Forty harvester heads a year need a top skin for their front body, which closes it against falling stems and ties its plates together. Heights and distances run from the tilt axis, rearward and up. The skin's top lies at -28 mm, then falls from -232 mm to meet the nose plate at (-375, -96). The body is 488 mm wide at the knee and 472 mm at the nose. Pairs of ears stand on it 205 to 243 mm from the middle, back to -25 mm, and take 35 kN from a cylinder on each side. Two lugs, 34 to 44 mm from the middle, take 24 kN together. Behind -196 mm the middle must stay open for a cylinder and hoses. One pair of hoses, in a wrap 30 mm thick, rises further forward, at -204 mm and about 143 mm from the middle on the right. The chamber behind the nose has to be reached by hand for cleaning, through a cover with four M10 screws at (±168, 20) and (±197, 116) up the slope.

One sheet with a single bend covers both the level top and the slope, so there is no seam at the knee where stems strike. I use 6 mm S355, cut by laser and bent 25° over a 12 mm inside radius. The two notches at the back end only 4 mm behind the bend, where the brake's die would find no sheet to bear on. The blank therefore runs straight across at -196 mm between the strips, which leaves 36 mm behind the knee for a 63 mm die, and the notches are cut out after bending.

The ears' load decides the shape at the back. The middle ends at -196 mm, with a notch to -224 mm on each side, but a strip from 192 to 244 mm runs on to -25 mm on each side. Each pair of ears thus stands on plate for its whole length, while the cylinder and hoses have their gap. The ears' load passes the four inner corners of the notches and the two at the strips' roots, and could start cracks there if they were sharp. All six therefore have a 15 mm radius, which takes less than 2 mm from the gap. At the strips' roots the radius begins nearly 6 mm behind the blank's straight edge, so the blank keeps a 10 mm bevel in those two corners until the notches are cut.

Two openings of 84 x 70 mm in the slope let a hand into the chamber. Their corners have a 15 mm radius so that no crack starts there. They lie 63 mm from the middle, clear of the lugs.

The sheet is too thin for a lasting M10 thread, so the four screw holes are 12.5 mm and take weld nuts from below.

CAD program (build123d, mm):

```python
"""Hood."""

import functools
import math
from build123d import *

WELD_NUT_HOLE = 12.5
NOSE_Y = -390
BACK_Y = -40
NOSE_T = 15
HOOD_T, HOOD_FRONT, HOOD_KNEE, HOOD_END, HOOD_STRIP = 6, (236, -96), (244, -232, -28), -196, 192
HOOD_SCREWS = [(-168, 20), (168, 20), (-197, 116), (197, 116)]  # across, and up the slope


def both_sides(half):
    """The right half of an outline, followed by its mirror image."""
    return [*half, *((-x, *rest) for x, *rest in reversed(half))]


def clipped(corners, origin, way):
    """The part of a polygon that lies behind the plane through origin."""
    kept = []
    for a, b in zip(corners, corners[1:] + corners[:1]):
        here, there = (a - origin).dot(way), (b - origin).dot(way)
        kept += [a] * (here <= 0) + ([a + (b - a) * (here / (here - there))] if here * there < 0 else [])
    return kept


def folded(facets, thickness, radius, relief=0):
    """Sheet metal on the brake. The facets lie on one face of the sheet and share the corners of their folds, each with an earlier facet; the
    metal lies on the side from which the first runs anticlockwise. Where flanges meet, a seam stays open for the weld."""
    facets = [[Vector(corner) for corner in facet] for facet in facets]
    normal = lambda facet: sum((a.cross(b) for a, b in zip(facet, facet[1:] + facet[:1])), Vector()).normalized()
    sides = lambda facet: list(zip(facet, facet[1:] + facet[:1]))
    trims, folds = [[] for _ in facets], []
    for child in range(1, len(facets)):
        shared = [(k, a, b) for k in range(child) for a, b in sides(facets[k]) if a in facets[child] and b in facets[child]]
        parent, a, b = shared[0]
        if (a, b) in sides(facets[child]):
            facets[child].reverse()
        for k, a, b in shared:
            along, up = (b - a).normalized(), normal(facets[k])
            out, onward = along.cross(up), along.cross(normal(facets[child]))
            angle, inward = out.get_angle(onward), onward.dot(up) > 0
            reach = radius + thickness * inward
            setback = reach * math.tan(math.radians(angle) / 2) if k == parent else 0.5
            trims[k].append((a - out * setback, out))
            trims[child].append((a + onward * setback, -onward))
            if k == parent:
                folds.append((k, child, a - out * setback, a + onward * setback, along, up, angle, reach * (1 if inward else -1)))
    flats = [functools.reduce(lambda corners, trim: clipped(corners, *trim), cuts, facet) for facet, cuts in zip(facets, trims)]
    solids = [Solid.extrude(Face(Wire.make_polygon(flat)), normal(facet) * thickness) for flat, facet in zip(flats, facets)]
    for parent, child, start, end, along, up, angle, reach in folds:
        ends = [[along.dot(p - line) for p in flats[k] if (p - line).cross(along).length < 1e-6] for k, line in ((parent, start), (child, end))]
        a, b = start + along * (max(map(min, ends)) + relief), start + along * (min(map(max, ends)) - relief)
        solids.append(Solid.revolve(Face(Wire.make_polygon([a, b, b + up * thickness, a + up * thickness])), angle, Axis(start + up * reach, along * -reach)))
    return solids[0].fuse(*solids[1:]).clean()


NOSE_BACK = NOSE_Y + NOSE_T
SLOPE_ANGLE = math.degrees(math.atan2(HOOD_KNEE[2] - HOOD_FRONT[1], HOOD_KNEE[1] - NOSE_BACK))
SLOPE = Pos(0, NOSE_BACK, HOOD_FRONT[1]) * Rot(SLOPE_ANGLE, 0, 0)

half, knee, top = HOOD_KNEE
deck = [(x, y, top) for x, y in both_sides([(76, HOOD_END), (100, knee + 8), (HOOD_STRIP - 24, knee + 8), (HOOD_STRIP, HOOD_END), (HOOD_STRIP, BACK_Y + NOSE_T),
                                            (half, BACK_Y + NOSE_T), (half, knee)])]
slope = both_sides([(half, knee, top), (HOOD_FRONT[0], NOSE_BACK, HOOD_FRONT[1])])
with BuildPart() as hood:
    add(folded([deck, slope], HOOD_T, 2 * HOOD_T))
    # the notches' inner corners and the strips' roots, which the ears' load passes
    fillet([edge for edge in hood.edges().filter_by(Axis.Z) if 80 < abs(edge.center().X) < HOOD_STRIP + 1 and edge.center().Y < HOOD_END + 1], 15)
    with BuildSketch(Plane(SLOPE)):
        with Locations(*both_sides([(105, 68)])):
            RectangleRounded(84, 70, 15)
        with Locations(*HOOD_SCREWS):
            Circle(WELD_NUT_HOLE / 2)
    extrude(amount=-HOOD_T, mode=Mode.SUBTRACT)

result = hood.part
```
